A delivery robot's two drive wheels hang on separate trailing arms. This part is their common pivot and makes them resist body roll together.

Distances are from the robot's centre line, along the pivot axis.
- Arms: 30 mm wide, centred at ±135 mm, bore 12.03 mm. A 4 mm spring pin crosses each arm at its middle.
- Bearings: two plain bushes for a 12 mm journal, from 110.7 to 119.7 mm on each side.
- Both arms swing together from −9° to +7°.
- In roll, one tyre gains 143 N and the other loses 143 N, 117 mm from the axis. The arms may then twist apart by no more than 2°.
- A tyre carries up to 286 N, 185 mm from the centre line.
- Unloaded, both wheels stand at the same height.
- 3,000 a year, for indoor use.

The bushes set the diameter at 12 mm, so I check whether that is stiff enough. Roll puts 143 × 0.117 = 16.7 N m into the 270 mm between the pins. The twist is 16,700 × 270 / (80,000 × 2,036) = 0.028 rad, or 1.6°, inside the 2° allowed.

Plain shear is 49 MPa. Even four times that at the edge of a pin hole is about 200 MPa. The overhung tyre adds bending at the bush of 286 × 0.070 = 20 N m, or 118 MPa. Heat-treated 42CrMo4 carries both with a wide margin.

Bright bar already has the journal surface, so it is only faced to 300 mm, flush with the arms' outer sides, and chamfered 0.5 mm to enter bushes and bores. Both 4 mm holes are drilled in one jig, because any angle between them would set one wheel higher than the other. The bar is blackened against rust.

CAD program (build123d, mm):

```python
"""Torsion bar."""

from math import radians, tan
from build123d import *

ARM_Y = 135
ARM_W = 30
TORSION_D = 12
SPRING_PIN_D = 4
Y = Vector(0, 1, 0)
SIDES = (1, -1)
CUT = Mode.SUBTRACT


def rod(at, way, length, d, draft=0.0):
    """A round bar from a point along a direction; with draft it widens on its way."""
    plane = Plane(Vector(at), z_dir=Vector(way))
    return Solid.make_cone(d / 2, d / 2 + length * tan(radians(draft)), length, plane) if draft else Solid.make_cylinder(d / 2, length, plane)


with BuildPart() as part:
    Cylinder(TORSION_D / 2, 2 * ARM_Y + ARM_W)
    chamfer(part.edges().filter_by(GeomType.CIRCLE), 0.5)
    add([rod((0, -TORSION_D, s * ARM_Y), Y, 2 * TORSION_D, SPRING_PIN_D) for s in SIDES], mode=CUT)

result = part.part
```
